The outboard end of a spraying drone's arm tube opens into a motor housing that water can enter and drain from. Close that end around the wires: two 12 AWG silicone leads and two thin signal wires in a braid, some 10 mm across together. The tube is 30 mm outside and 28 mm inside, and its end lies 8 mm short of the motor's axis. The wires must be held against vibration and the tug of the folding arm, and the closure has to come out for repairs. There are 4,000 tube ends to close a year.

This has to seal on a hard bore and on a soft, uneven bundle, so I choose moulded EPDM, which gives to both and stands wet and weather.

It is a funnel pushed into the tube. A band 28.5 mm across and 6 mm long is squeezed by 0.5 mm in the 28 mm bore, and friction holds it without glue. A 1.5 mm flange, as wide as the tube, stops it at the end face and gives an edge to pull on.

Inside the tube the funnel narrows to a sleeve of 9.5 mm bore that takes the bundle over its last 8 mm, from 20 to 28 mm deep. With the grip that far in, the flange adds only 1.5 mm towards the motor's axis. The wall is 1.5 mm in the band and the sleeve.

The sleeve alone would neither hold the wires nor keep water out. The two leads, 4.5 mm each, lie side by side, so the bundle is 10 mm wide but flat: some 27 mm round, against 30 mm round the bore, with gaps over its flat sides. So a 2.5 mm nylon cable tie is drawn tight round the sleeve before the funnel is pushed into the tube. It takes the sleeve's outside in from 39 mm round to under 36 mm, which presses the rubber on to the bundle, and its head has 7 mm of room beside the sleeve. For repairs the funnel is pulled out and the tie cut.

CAD program (FreeCAD, mm):

```python
"""Pod boot."""

import FreeCAD as App
import Part
from FreeCAD import Vector

LEAD_IN = 0.5
OUTER_D = 30
OUTER_WALL = 1
BOOT_BORE, BOOT_WALL, BOOT_BAND, BOOT_GRIP, BOOT_SQUEEZE = 9.5, 1.5, 6, (20, 28), 0.5  # a boot shuts each end of an arm and, with a cable tie round its sleeve, grips the wires


def turned(profile):
    """A profile of (diameter, height) revolved about the z axis."""
    points = [Vector(d / 2, 0, z) for d, z in profile]
    face = Part.Face(Part.makePolygon(points + points[:1]))
    return face.revolve(Vector(0, 0, 0), Vector(0, 0, 1), 360)


d = OUTER_D
wall = OUTER_WALL

band, sleeve, (neck, tip) = d - 2 * wall + BOOT_SQUEEZE, BOOT_BORE + 2 * BOOT_WALL, BOOT_GRIP
mouth = band - 2 * BOOT_WALL
piece = turned([(mouth, -BOOT_WALL), (d, -BOOT_WALL), (d, 0), (band, 0), (band, BOOT_BAND), (sleeve, neck), (sleeve, tip),
                (BOOT_BORE, tip), (BOOT_BORE, neck - LEAD_IN), (mouth, BOOT_BAND - LEAD_IN)])

result = piece
Part.show(result)
```
